Needed: 300 gear wheels a year, each the last of a spur train in a robot's wrist. Axial sizes start at the face of the ball bearing that the wheel rests against.
- Driven by an idler of module 2, 41 teeth, 20° pressure angle, 12 mm wide from 1.5 to 13.5 mm, at 105 mm centre distance.
- Shaft: 20.00 mm, ground, with a 6 × 6 × 14 key that stands out 2.5 mm and an M6 thread in its end for fitting.
- Bearing: only its inner ring, up to 23.8 mm diameter, may be touched.
- A shim of 28 mm outside diameter and a circlip close the stack at 14.5 mm.
- Another wheel, 132 mm across, turns behind, with its teeth 4.5 mm below the datum and a 44 mm hub level with it. A cover lies at 20.5 mm.
- 44 N m under the brake, 1,720 rpm at most, oil bath.
- The wheel must not creep on its shaft when the torque reverses.

The centre distance fixes the teeth: 2 × 105 / 2 − 41 = 64, so the tip is 132 mm across. At 44 N m the tooth force is 690 N, and a 12 mm face sees roughly 70 MPa at the root. Wear at 11.5 m/s matters more, so the wheel is 16MnCr5, turned, hobbed and case hardened.

The bore is ground to 19.98 mm after hardening. With 0.02 mm of interference it grips the shaft and doesn't creep when the torque reverses; the key fixes its angle and backs up the fit. The shaft's M6 thread pulls it on cold.

Toward the bearing a 23 mm boss, 1.5 mm high, touches the inner ring only and keeps the teeth 6 mm from the wheel behind. On the other side a 34 mm boss stands out 1 mm and gives the shim a flat face. The web stays solid: at 12 mm width there is little to save.

CAD program (CadQuery, mm):

```python
"""A6 cheek wheel. The bearing's face, from which the brief measures, lies at z = 125.5; +z points away from the bearing."""

import math
import cadquery as cq

LEAD = 0.5  # lead-in chamfer of shafts and bores
Key = {"width": 6, "height": 6, "sunk": 3.5}
KEY_HEADROOM = 0.3
BACKLASH = 0.16
CHEEK_LEVEL = 127
GEAR_FACE = 12
CHEEK_BORE = 19.98
MODULE, TEETH = 2, 64
TOP_BEARING_Z = 118.5
SLEEVE_END = TOP_BEARING_Z + 7
HUB_END = 140


def polar(radius, angle):
    return radius * math.cos(math.radians(angle)), radius * math.sin(math.radians(angle))


def flank(module, teeth, above):
    """Half the angle of a tooth, in radians, at `above` modules over its pitch circle."""
    pitch = module * teeth / 2
    base = pitch * math.cos(math.radians(20))
    roll = math.acos(min(base / (pitch + above * module), 1))
    return (math.pi * module - BACKLASH) / (4 * pitch) + math.tan(math.radians(20)) - math.radians(20) - math.tan(roll) + roll


def spot(above, side):
    """A point on the edge of the tooth gap that is centred on +x."""
    angle = math.pi / TEETH - flank(MODULE, TEETH, above)
    return polar(MODULE * (TEETH / 2 + above), side * math.degrees(angle))


tip = MODULE * (TEETH + 2) / 2
gear_end = CHEEK_LEVEL + GEAR_FACE
bore = CHEEK_BORE / 2
boss, hub = 23 / 2, 34 / 2

# The turned body
wheel = (
    cq.Workplane("XZ")
    .polyline([
        (boss - LEAD, SLEEVE_END), (boss, SLEEVE_END + LEAD), (boss, CHEEK_LEVEL),
        (tip - LEAD, CHEEK_LEVEL), (tip, CHEEK_LEVEL + LEAD),
        (tip, gear_end - LEAD), (tip - LEAD, gear_end),
        (hub, gear_end), (hub, HUB_END - LEAD), (hub - LEAD, HUB_END),
        (bore + LEAD, HUB_END), (bore, HUB_END - LEAD),
        (bore, SLEEVE_END + LEAD), (bore + LEAD, SLEEVE_END),
    ])
    .close()
    .revolve(360, (0, 0, 0), (0, 1, 0))
)

# Involute teeth; one tooth points along +x
gap = (
    cq.Workplane("XY", origin=(0, 0, CHEEK_LEVEL))
    .moveTo(*spot(-1.25, -1))
    .threePointArc(spot(0, -1), spot(1.05, -1))
    .lineTo(MODULE * (TEETH / 2 + 2), 0)
    .lineTo(*spot(1.05, 1))
    .threePointArc(spot(0, 1), spot(-1.25, 1))
    .close()
    .extrude(GEAR_FACE)
    .val()
)
gaps = (
    cq.Workplane("XY")
    .polarArray(0, 180 / TEETH, 360, TEETH)
    .eachpoint(lambda place: gap.moved(place))
)
wheel = wheel.cut(gaps)

# The hub's keyway, on +x
keyway_top = round(CHEEK_BORE) / 2 - Key["sunk"] + Key["height"] + KEY_HEADROOM
keyway = cq.Workplane("XY", origin=(0, 0, SLEEVE_END)).box(
    keyway_top, Key["width"], HUB_END - SLEEVE_END, centered=(False, True, False)
)

result = wheel.cut(keyway)
```
